- Keeps water and knocks off the encoder at the rear of a 60 mm square motor; IP65.
- Datum: joint face on the rear bracket.
- Bracket: spigot 53.97 mm across and 4.5 long, with a 1.5 mm O-ring. Four M3 screw heads stand on its face at (17, 27) and quarter turns, 5.5 across and 3 high.
- Own fixing: M3 threads start 3.9 mm in front of the datum at (-16, 26) and quarter turns.
- Inside: a 45 mm board, with wires reaching 31.1 mm back.
- Lead outlet on top, 25.5 mm back: foot 15.4 x 18, lead 5.8 mm. Its M2 screws stand 20.5 back at x = 6.3 and 30.5 back at x = -6.3, and enter 4.2 mm.
- M5 screws pass the corners on a 70 mm circle. Length limit 48 mm.
- 100,000 a year, near 95 °C.

A deep closed cup with ribs and pockets suits die casting, here in A380. The outside and the core have 1.5° of draft. Only the mouth is bored, to 54 mm over 5 mm, because it seals on the O-ring.

Inside it is 31.5 mm deep, just past the wires, under a 2.2 mm end. With a low pad the cover is 34 mm long.

The bracket's screw heads stay outside the seal. Pockets 4.5 deep clear them, with walls 3.8 mm from each screw's axis; these lean 3°, since the die's halves shut along them. The cover's own heads seat 28.2 mm back, so M3 x 40 screws enter the body by 40 - 28.2 - 3.9 = 7.9 mm. Blind cores 14 mm deep lighten the other ribs.

Under the outlet, two inner ribs make room for M2 holes that end blind, so no water follows the threads.

CAD program (CadQuery, mm):

```python
"""Encoder cover."""

from math import radians, tan
import cadquery as cq

FRAME = 60
LENGTH = 130.7
FLAT = 40  # width of a side between two channels
RIB_R = 3
ROOT_R = 1.5
TIE = (17, 27)  # screws of flange and bracket, in a pinwheel
COVER_TIE = (-16, 26)  # screws of the encoder cover, in the other pinwheel
LEAD_IN = 0.4
PITCH = {2: 0.4, 2.5: 0.45, 3: 0.5, 4: 0.7}
CLEAR = {2: 2.4, 2.5: 2.9, 3: 3.4}
TAP_LEAD = 3  # pitches that a blind hole is drilled past its thread
SPIGOT_L = 4.5
REAR_BORE = 54
COVER_AT = 96.7
COVER_PAD_D = 12
COVER_PAD_H = 0.3
COVER_L = LENGTH - COVER_PAD_H - COVER_AT
COVER_DRAFT = 1.5
COVER_EDGE_R = 1
COVER_SEAM = 0.3  # chamfer round its mouth
COVER_END_T = 2.2
COVER_ROOM_D = 53.2
COVER_SEAT_L = SPIGOT_L + 0.5
COVER_SEAT_Z = 28.2  # under the heads of its screws
HEAD_POCKET_DEPTH = 4.5  # over the heads of the bracket's screws
HEAD_POCKET_GAP = 3.8  # from a screw's axis to the walls of its pocket
HEAD_POCKET_DRAFT = 3  # the die's halves shut on each other along these walls
COVER_CORE_PLACE = (16.3, 26.3)
COVER_CORE = (4.6, 14)  # diameter and depth of the holes that lighten its ribs
SIGNAL_AT = 122.2
SIGNAL_SCREW = (5, 6.3)
SIGNAL_SCREWS = [(side * SIGNAL_SCREW[0], -side * SIGNAL_SCREW[1]) for side in (-1, 1)]
SIGNAL_THREAD = 4.8
SIGNAL_TAP_LEAD = 1.5
SIGNAL_RIB = (4.6, 6.5)  # width and depth of the ribs in the cover that keep its screw holes blind
SIGNAL_HOLE = 6


def slope(degrees):
    return tan(radians(degrees))


def pinwheel(place):
    x, y = place
    return [(x, y), (-y, x), (-x, -y), (y, -x)]


def tap_drill(size, thread, lead=TAP_LEAD):
    """Diameter and depth of the hole for a thread of that size and depth."""
    return size - PITCH[size], thread + lead * PITCH[size]


def turned(points):
    """A round piece, from the (radius, z) points of half its section."""
    return cq.Workplane("XZ").polyline(points).close().revolve(360, (0, 0, 0), (0, 1, 0))


def tapped_hole(size, thread, lead=TAP_LEAD):
    """A blind tapped hole, from z = 0 downward."""
    drill, depth = tap_drill(size, thread, lead)
    return turned([(0, 0), (size / 2, 0), (size / 2, -thread), (drill / 2, -thread), (drill / 2, -depth), (0, -depth - drill / 2 * slope(20))])


def body_outline():
    """The section that housing, bracket and cover share."""
    half, flat = FRAME / 2, FLAT / 2
    root = (half**2 - flat**2) ** 0.5
    middle = half / 2**0.5
    outline = cq.Workplane("XY").moveTo(flat, root)
    ends = zip(pinwheel((flat, half)), pinwheel((-flat, half)), pinwheel((-flat, root)), pinwheel((-middle, middle)), pinwheel((-root, flat)))
    for start, end, side_root, channel, next_root in ends:
        outline = outline.lineTo(*start).lineTo(*end).lineTo(*side_root).threePointArc(channel, next_root)
    return (
        cq.Sketch()
        .face(outline.close().val())
        .vertices("not (>X or <X or >Y or <Y)")
        .fillet(ROOT_R)
        .reset()
        .vertices(">X or <X or >Y or <Y")
        .fillet(RIB_R)
        .reset()
    )


def corner_pockets(place, grow=0):
    """Four pockets that take the corners off the ribs round a pinwheel of screws."""
    size = 5 * HEAD_POCKET_GAP
    centre = [c + (size / 2 - HEAD_POCKET_GAP) * (1 if c > 0 else -1) for c in place]
    return (
        cq.Sketch()
        .push(pinwheel(centre))
        .rect(size + 2 * grow, size + 2 * grow)
        .reset()
        .vertices()
        .fillet(HEAD_POCKET_GAP + 1 + grow)
        .reset()
    )


def signal_seat():
    """The place of the encoder outlet on the cover's sloping top, in the cover's coordinates."""
    z = SIGNAL_AT - COVER_AT
    return cq.Plane(
        origin=(0, FRAME / 2 - z * slope(COVER_DRAFT), z),
        xDir=(0, -slope(COVER_DRAFT), 1),
        normal=(0, 1, slope(COVER_DRAFT)),
    )


def cover_room():
    """The cored inside of the encoder cover."""
    deep = COVER_L - COVER_END_T
    room = (
        cq.Workplane("XY")
        .circle(COVER_ROOM_D / 2)
        .extrude(deep, taper=COVER_DRAFT)
        .faces(">Z")
        .edges()
        .fillet(1)
    )
    wide, thick = SIGNAL_RIB
    for along, across in SIGNAL_SCREWS:  # ribs under the outlet's screws
        z = SIGNAL_AT - COVER_AT + along - 3
        y = FRAME / 2 - z * slope(COVER_DRAFT) - thick + wide / 2
        rib = (
            cq.Workplane("XY", origin=(across, y + wide, z))
            .slot2D(3 * wide, wide, 90)
            .extrude(COVER_L - z, taper=-COVER_DRAFT)
        )
        room = room.cut(rib)
    return room


def cover_shell():
    """The encoder cover as it is cast."""
    shell = (
        cq.Workplane("XY")
        .placeSketch(body_outline())
        .extrude(COVER_L, taper=COVER_DRAFT)
        .faces(">Z")
        .edges()
        .fillet(COVER_EDGE_R)
        .faces("<Z")
        .edges()
        .chamfer(COVER_SEAM)
    )
    pad = cq.Workplane("XY", origin=(0, 0, COVER_L)).circle(COVER_PAD_D / 2).extrude(COVER_PAD_H)
    seats = (
        cq.Workplane("XY", origin=(0, 0, COVER_SEAT_Z))
        .placeSketch(corner_pockets(COVER_TIE))
        .extrude(COVER_L, taper=-COVER_DRAFT)
    )
    head_pockets = (
        cq.Workplane("XY", origin=(0, 0, -HEAD_POCKET_DEPTH))
        .placeSketch(corner_pockets(TIE, 2 * HEAD_POCKET_DEPTH * slope(HEAD_POCKET_DRAFT)))
        .extrude(2 * HEAD_POCKET_DEPTH, taper=HEAD_POCKET_DRAFT)
    )
    cores = (
        cq.Workplane("XY", origin=(0, 0, HEAD_POCKET_DEPTH))
        .pushPoints(pinwheel(COVER_CORE_PLACE))
        .circle(COVER_CORE[0] / 2)
        .extrude(COVER_CORE[1], taper=COVER_DRAFT)
    )
    return shell.union(pad).cut(cover_room()).cut(seats).cut(head_pockets).cut(cores)


def cover_seat():
    """The bored mouth of the cover, which slides over the O-ring."""
    return [(REAR_BORE / 2 + LEAD_IN, 0), (REAR_BORE / 2, LEAD_IN / slope(30)), (REAR_BORE / 2, COVER_SEAT_L)]


screw_holes = cq.Workplane("XY").pushPoints(pinwheel(COVER_TIE)).circle(CLEAR[3] / 2).extrude(LENGTH)
signal_hole = cq.Workplane(signal_seat()).circle(SIGNAL_HOLE / 2).extrude(-SIGNAL_RIB[1])
signal_taps = (
    cq.Workplane(signal_seat())
    .pushPoints(SIGNAL_SCREWS)
    .eachpoint(tapped_hole(2, SIGNAL_THREAD, SIGNAL_TAP_LEAD).val(), useLocalCoordinates=True)
)

result = (
    cover_shell()
    .cut(turned([(0, 0), *cover_seat(), (0, COVER_SEAT_L)]))
    .cut(screw_holes)
    .cut(signal_hole)
    .cut(signal_taps)
)
```
